A tilting camera of about 12 g, with its mount, hangs under the nose deck of a quadcopter on four soft rubber cushions. This part joins the cushions to the camera's two side brackets.

Datum: underside of the deck, midway between the cushions; y to the tail, z up. The deck is 1.2 thick.

- Cushions at (±14.3, ±8.5). Each snaps into a 2.5 mm hole in a 1.2 mm sheet whose top is at z -5.8.
- Brackets: inner faces at x ±13.5, tops at z -7.0. Each has a hole for a 1.7 mm thread-forming screw along x, at y 3.2, z -10.
- The camera sweeps a radius of 15.2 about a cross axis at y -9.5, z -24.
- If a cushion tears, the camera must not drop. The deck has 4.8 mm holes at (±14.3, 0) for this, with 6 mm free above it. Nothing may touch in normal flight.

100,000 a year, and every gram counts.

The cushions already ask for a 1.2 mm sheet, so I make the whole part from one: a plate 36 x 23 mm, moulded in PC-ABS, with four 2.5 mm holes led in from above. Two windows of 15 x 6.4 take out about a quarter of a gram.

A block hangs down inside each bracket, with a 1.4 mm pilot for its screw. The blocks stop 4.9 mm under the plate, which leaves about 1 mm to the sweep of the camera. The mould needs a side pin for each pilot.

For the safety catch, two posts 3.6 mm across rise through the deck's 4.8 mm holes, with nearly 0.6 mm of room all round. They end 0.8 mm above the deck and take washer-head screws wider than the holes. In flight the heads hang clear; if a cushion fails they land on the deck. A 1.1 mm rib between the posts stiffens the plate across its windows.

CAD program (build123d, mm):

```python
"""Damping plate. The brief's datum lies at (0, -31.5, 46.2) here; the axes point the same way."""

import math
from functools import cache
from build123d import *

WALL = 1.2
DRAFT = 1.0
RIB_DRAFT = 0.6
PILOT = 1.4
NOSE_DECK_Z = 46.2
TILT_Y = -41
TILT_Z = 22.2
CHEEK_X = (13.5, 19.5)
CHEEK_SCREW = (12.7, 14)
PLATE_Z = 39.2
DAMPER_X = 14.3
DAMPER_Y = (-40, -23)
DAMPER_NECK = 2.5
KEEPER_Y = -31.5
KEEPER_D = 3.6
KEEPER_Z = NOSE_DECK_Z + WALL + 0.8
SUB = Mode.SUBTRACT


def tan(degrees):
    return math.tan(math.radians(degrees))


def belt(circles, inset=0):
    """The face inside a belt laid anticlockwise round circles (x, y, r); a negative r is a hollow."""
    rings = [(Vector(x, y), r - inset) for x, y, r in circles]
    runs = []
    for (a, ra), (b, rb) in zip(rings, rings[1:] + rings[:1]):
        way = math.atan2((b - a).Y, (b - a).X) - math.acos((ra - rb) / (b - a).length)
        out = Vector(math.cos(way), math.sin(way))
        runs.append((a + out * ra, b + out * rb))
    edges = []
    for (_, came), (start, end) in zip(runs[-1:] + runs[:-1], runs):
        edges += [Edge.make_tangent_arc(start, start - end, came), Edge.make_line(start, end)]
    return Face(Wire(edges))


def rounded(corners, insets=0):
    """The circles that round a polygon (x, y, r), anticlockwise, whose sides are moved in by insets."""
    insets = insets if isinstance(insets, list) else [insets] * len(corners)
    spots, circles = [Vector(*c[:2]) for c in corners], []
    for k, corner in enumerate(corners):
        a, b = (spots[k] - spots[k - 1]).normalized(), (spots[(k + 1) % len(spots)] - spots[k]).normalized()
        turn = a.X * b.Y - a.Y * b.X
        r = max(corner[2] - min(insets[k - 1], insets[k]), 0.3) if turn > 0 else -max(corner[2] + insets[k], 0.3)
        centre = spots[k] + (b * (insets[k - 1] + r) - a * (insets[k] + r)) / turn
        circles.append((centre.X, centre.Y, r))
    return circles


def oblong(x, y, w, h, r=0.4):
    return [(x + sx * w / 2, y + sy * h / 2, r) for sx, sy in ((1, -1), (1, 1), (-1, 1), (-1, -1))]


def stack(levels, mode=Mode.ADD, plane=Plane.XY):
    """A ruled loft through (height, face)."""
    return loft([plane.offset(z) * face for z, face in levels], ruled=True, mode=mode)


def pad(corners, z0, z1, draft=DRAFT, mode=Mode.ADD, plane=Plane.XY, inset=0):
    """A rounded polygon at z0 that narrows towards z1."""
    return stack([(z0, belt(rounded(corners, inset))), (z1, belt(rounded(corners, inset + abs(z1 - z0) * tan(draft))))], mode, plane)


def post(x, y, d, z0, z1, draft=RIB_DRAFT, mode=Mode.ADD, plane=Plane.XY):
    """A round post or hole, d across at z0, that narrows towards z1."""
    foot = Plane(plane.from_local_coords((x, y, z0)), plane.x_dir, plane.z_dir * (1 if z1 > z0 else -1))
    tip = d / 2 - abs(z1 - z0) * tan(draft)
    solid = Solid.make_cone(d / 2, tip, abs(z1 - z0), foot) if draft else Solid.make_cylinder(d / 2, abs(z1 - z0), foot)
    return add(solid, mode=mode)


def bore(x, y, d, z0, z1, lead=0.25, plane=Plane.XY):
    """A cored hole from its mouth at z0, with a lead-in."""
    post(x, y, d, z0, z1, 0, SUB, plane)
    post(x, y, d + 2 * lead, z0, z0 + math.copysign(lead * 1.5, z1 - z0), 45, SUB, plane)


@cache
def make_damping_plate():
    """The heads of the keeper screws stand 0.8 clear of the nose deck, and catch the camera if a damper tears."""
    (front, rear), (y, z) = DAMPER_Y, (TILT_Y + CHEEK_SCREW[0], TILT_Z + CHEEK_SCREW[1])
    with BuildPart() as plate:
        with BuildSketch(Plane.XY.offset(PLATE_Z)):
            with Locations((0, (front + rear) / 2)):
                RectangleRounded(2 * CHEEK_X[1] - 3, rear - front + 6, 3.5)
            with Locations((0, KEEPER_Y)), GridLocations(0, 12.6, 1, 2):
                RectangleRounded(15, 6.4, 1.5, mode=SUB)
        extrude(amount=WALL)
        for side in (1, -1):
            pad(oblong(side * (CHEEK_X[0] - 2.7), y, 5.4, 3.8, 0.6), PLATE_Z + 0.1, z - 1.9, RIB_DRAFT)
            post(y, z, PILOT, side * (CHEEK_X[0] + 1), side * (CHEEK_X[0] - 4.5), 0, SUB, Plane.YZ)
            post(side * DAMPER_X, KEEPER_Y, KEEPER_D, KEEPER_Z, PLATE_Z + 1, -RIB_DRAFT)
        pad(oblong(0, KEEPER_Y, 2 * DAMPER_X, 1.1), PLATE_Z + 1, PLATE_Z + 4, RIB_DRAFT)
        for x in (DAMPER_X, -DAMPER_X):
            bore(x, KEEPER_Y, PILOT, KEEPER_Z, PLATE_Z + WALL)
            for y in DAMPER_Y:
                bore(x, y, DAMPER_NECK, PLATE_Z + WALL, PLATE_Z - 0.1, 0.3)
    return plate.part


result = make_damping_plate()
```
